Each rear leg of a folding wooden easel hangs from a hinge fitting on the back of an upright, a beech bar 20 mm wide. The leg is 20 mm thick and 30 mm deep, its top rounded to 15 mm about an M5 pivot bolt that lies crosswise, 32 mm behind the upright's back face; the leg must swing in until it meets the upright's foot, and a wing nut on the bolt must be able to grip it. In use the leg pushes at the bolt with up to 95 N towards the upright and 65 N up along it, indoors, and with two fittings to an easel 20,000 are needed a year.

A U of 1.5 mm DC01 steel does this in one piece. Its cheeks stand 20.6 mm apart, so the leg swings with 0.3 mm a side, yet the wing nut can spring them in to grip it. The load is small: 115 N on two 1.5 mm cheeks and a 5 mm bolt is 8 MPa.

The base is 30 mm long, with two 4 mm screw holes 18 mm apart in line along the upright, since the bar is only 20 mm wide. The cheeks narrow from 30 mm at the base to 20 mm at the top, with corners rounded to 8 mm for the hand. The bolt hole is 5.5 mm.

At 20,000 a year a progressive die pays: it pierces, notches, bends and parts the strip. The inside bend radius equals the thickness. Yellow zinc plating keeps off rust.

The model, in FreeCAD:

```python
"""Leg bracket. A U with its base on z = 0 and x along the upright."""

import FreeCAD as App
import Part
from FreeCAD import Vector

LEG_W = 20
PIVOT_OUT = 32
PIVOT_HOLE = 5.5
SCREW_HOLE = 4
BRACKET_T, BRACKET_H, BRACKET_HEEL, BRACKET_TIP, BRACKET_R = 1.5, 30, 6, 20, 8
BRACKET_GAP, BRACKET_PITCH = LEG_W + 0.6, 18
BRACKET_OUT = PIVOT_OUT + BRACKET_TIP / 2

width = BRACKET_GAP + 2 * BRACKET_T
X, Y = Vector(1, 0, 0), Vector(0, 1, 0)


def edges_at(shape, axis, z):
    """The edges of shape that run along axis at height z."""
    return [
        e
        for e in shape.Edges
        if abs(e.tangentAt(e.FirstParameter).dot(axis)) > 0.999
        and abs(e.CenterOfMass.z - z) < 1e-4
    ]


inside = Part.makeBox(
    BRACKET_H, BRACKET_GAP, BRACKET_OUT, Vector(-BRACKET_H / 2, -BRACKET_GAP / 2, BRACKET_T)
)
inside = inside.makeFillet(BRACKET_T, edges_at(inside, X, BRACKET_T))

half = [(BRACKET_H / 2, 0), (BRACKET_H / 2, BRACKET_HEEL), (BRACKET_TIP / 2, BRACKET_OUT)]
outline = half + [(-x, z) for x, z in reversed(half)]
profile = Part.makePolygon([Vector(x, -width, z) for x, z in outline + outline[:1]])
cheek = Part.Face(profile).extrude(Vector(0, 2 * width, 0))
cheek = cheek.makeFillet(BRACKET_R, edges_at(cheek, Y, BRACKET_OUT))

screws = [
    Part.makeCylinder(SCREW_HOLE / 2, BRACKET_T, Vector(x, 0, 0))
    for x in (-BRACKET_PITCH / 2, BRACKET_PITCH / 2)
]
pivot = Part.makeCylinder(PIVOT_HOLE / 2, 2 * width, Vector(0, -width, PIVOT_OUT), Y)

bracket = Part.makeBox(
    BRACKET_H, width, BRACKET_OUT, Vector(-BRACKET_H / 2, -width / 2, 0)
)
bracket = bracket.makeFillet(2 * BRACKET_T, edges_at(bracket, X, 0))
bracket = bracket.cut(inside).common(cheek)
for hole in screws + [pivot]:
    bracket = bracket.cut(hole)

result = bracket.removeSplitter()
Part.show(result)
```
